- Lid of the gear case that drives a robot vacuum cleaner's brush roller.
- Datum: the roller's axis on the case's mounting face. Places are (rearward, upward) from the axis; depths run outward from the face.
- The case's rim is at depth 9. Gears reach to 10.95, and the lid may reach to 14.
- Two steel pins, ISO 2338 2 × 12, stand on a floor at depth 0.75, end at 12.75 and need support: (-5.6, 28.0), with a gear of 12.4 mm radius, and (5.6, 18.4), with one of 11.0.
- The roller's own gear, 9.7 mm radius, sits on the axis. Its teeth lie between 6.95 and 10.95, and it has a bore but no pin: the lid must carry this end. The bore is 2.35 mm at the gear's outer end and narrows to 2.24 at depth 6.45.
- The case's outline runs 2.2 mm beyond the gears, and at 12.4 mm round the motor's axis at (-20.5, 34).
- Bosses for 2.2 mm screws: (-22.9, 11.4), (-11, 45.4), (15.7, 5.4).
- Roller torque 0.04 N m, peak 0.08.
- Hair and dust outside. 100,000 a year.

The roller gear has no pin, so the lid itself has to be a bearing. That decides the material: acetal runs well in a plastic bore.

I mould a 2.25 mm stub on the lid that reaches 4.5 mm into the gear, right under its teeth. At the peak, the tooth force is 0.08 / 0.00875 = 9 N, or nearly 10 N with the separating part. Its middle acts about 2.4 mm from the stub's root, so the stress is 10 × 2.4 / 1.118 = 21 MPa. Acetal bears that for a short jam, and normal running is half of it.

A stub of 2 mm, like the steel pins, would be too thin for a bearing. It would have 0.35 mm of play in the gear's bore, so the gear could lean 0.17 mm before the lid carried it. The stub therefore measures 2.25 mm at the gear's end face, and tapers alongside the bore. That leaves 0.1 mm of play.

The rest is a shallow cap with a 2 mm floor and 1.5 mm walls, drawn as a tight band round the gears. Short seats take the ends of the two steel pins in holes of 2.08 mm, so the lid slips over them without force. A standard 12 mm pin may be 0.5 mm too long, and then ends at 13.25. Under a flat outside at 13.5 the holes could go to 12.9, and such a pin would hold the lid 0.35 mm off the case. So a pad over each pin stands 0.5 mm proud, and the holes end at 13.4, with 0.6 mm of plastic to close them. The three screw heads are sunk, and the outside ends at 13.5 mm, or at 14 on the two pads, which is all the room there is.

The part in CadQuery (millimetres):

```python
"""Roller gear lid.

x is rearward and y downward; the roller's axis is at (19.5, 59).
The lid is drawn with its depths along +z and mirrored at the end, so in the result they run to -z.
"""

import math
import cadquery as cq

DRAFT = 0.7
SMALL = 2.2
CLEAR = {SMALL: 2.6}
HEAD_ROOM = {SMALL: 4.6}
CASE_W = 13.5
PINION_2, WHEEL_3, IDLER, ROLLER_GEAR = (0.7, 12, 0.3), (0.7, 34, -0.3), (0.7, 30, -0.3), (0.7, 25, 0.3)
GEAR_END = 10.95
CASE_FLOOR = 2
CASE_SPLIT = 9
CASE_WALL = 1.5
CASE_BOSS = 6.4
GEAR_PIN = 2
PIN_PAD = 0.5  # height of the pad over each pin, which may be this much too long
STUB_D = 2.25  # at the gear's end face, where its bore is 2.35
ROLLER = (19.5, 59)
ROLLER_MOTOR = (-1, 25)


def polar(at, r, turn):
    return at[0] + r * math.cos(math.radians(turn)), at[1] + r * math.sin(math.radians(turn))


def bearing(a, b):
    return math.degrees(math.atan2(b[1] - a[1], b[0] - a[0]))


def wrap(circles, z, grow=0):
    """The outline, at height z, of a tight band round circles (centre, radius)."""
    reach = lambda c, turn: sum(u * v for u, v in zip(c[0], polar((0, 0), 1, turn))) + c[1]
    outer = [max(circles, key=lambda c: reach(c, turn)) for turn in range(360)]
    outer = [c for c, before in zip(outer, outer[-1:] + outer) if c != before]
    pairs = list(zip(outer, outer[1:] + outer[:1]))
    normals = [bearing(a[0], b[0]) - math.degrees(math.acos((a[1] - b[1]) / math.dist(a[0], b[0]))) for a, b in pairs]
    band = cq.Workplane("XY", origin=(0, 0, z)).moveTo(*polar(outer[0][0], outer[0][1] + grow, normals[-1]))
    for (a, b), before, after in zip(pairs, normals[-1:] + normals, normals):
        middle = before + (after - before) % 360 / 2
        band = band.threePointArc(polar(a[0], a[1] + grow, middle), polar(a[0], a[1] + grow, after))
        band = band.lineTo(*polar(b[0], b[1] + grow, after))
    return band.close()


def posts(points, d, z0, z1, true=None):
    """Round posts from z0 to z1, narrowing by the draft on their way. They have their true size at z0, or at true."""
    spread = 0 if true is None else abs(true - z0) * math.tan(math.radians(DRAFT))
    return (
        cq.Workplane("XY", origin=(0, 0, z0))
        .pushPoints(points)
        .circle(d / 2 + spread)
        .extrude(z1 - z0, taper=DRAFT)
    )


def bores(points, d, z0, z1):
    return cq.Workplane("XY", origin=(0, 0, z0)).pushPoints(points).circle(d / 2).extrude(z1 - z0)


def tip_radius(gear):
    module, teeth, shift = gear
    return module * (teeth / 2 + 1 + shift)


def case_radius(gear):
    return tip_radius(gear) + 0.7 + CASE_WALL


def centres(a, b):
    return a[0] * (a[1] + b[1]) / 2


def knee(a, reach_a, b, reach_b):
    """The place that is reach_a from a and reach_b from b, on the side away from the floor."""
    span = math.dist(a, b)
    return polar(a, reach_a, bearing(a, b) - math.degrees(math.acos((reach_a ** 2 + span ** 2 - reach_b ** 2) / (2 * reach_a * span))))


STEP_GEAR = polar(ROLLER_MOTOR, centres(PINION_2, WHEEL_3), 22)
ROLLER_TRAIN = (ROLLER_MOTOR, STEP_GEAR, knee(STEP_GEAR, centres(PINION_2, IDLER), ROLLER, centres(IDLER, ROLLER_GEAR)), ROLLER)
ROLLER_CASE = ((ROLLER_MOTOR, 12.4), *zip(ROLLER_TRAIN[1:], map(case_radius, (WHEEL_3, IDLER, ROLLER_GEAR))))
ROLLER_CASE_SCREWS = ((-3.4, 47.6), (8.5, 13.6), (35.2, 53.6))
LID_SCREW_W = CASE_W - 2.1


def case_lid(circles, screws, pins):
    return (
        wrap(circles, CASE_SPLIT)
        .extrude(CASE_W - CASE_SPLIT, taper=DRAFT)
        .union(posts(screws, CASE_BOSS, CASE_SPLIT, CASE_W))
        .cut(wrap(circles, CASE_SPLIT - 1, -CASE_WALL).extrude(CASE_W - CASE_FLOOR - (CASE_SPLIT - 1)))
        .union(bores(pins, 4.4, GEAR_END + 0.15, CASE_W - 1))
        .union(posts(pins, 4.4, CASE_W - 0.5, CASE_W + PIN_PAD))
        .cut(bores(pins, GEAR_PIN + 0.08, GEAR_END, CASE_W + PIN_PAD - 0.6))
        .cut(posts(screws, CLEAR[SMALL], CASE_W, 0, true=CASE_SPLIT))
        .cut(posts(screws, HEAD_ROOM[SMALL] - 0.2, CASE_W + 1, LID_SCREW_W, true=LID_SCREW_W))
    )


def make_roller_lid():
    return (
        case_lid(ROLLER_CASE, ROLLER_CASE_SCREWS, ROLLER_TRAIN[1:3])
        # the roller gear's outer journal
        .union(bores([ROLLER], 4.4, GEAR_END + 0.15, CASE_W - 1))
        .union(posts([ROLLER], STUB_D, CASE_W - 1, GEAR_END - 4.5, true=GEAR_END))
        .mirror("XY")
    )


result = make_roller_lid()
```
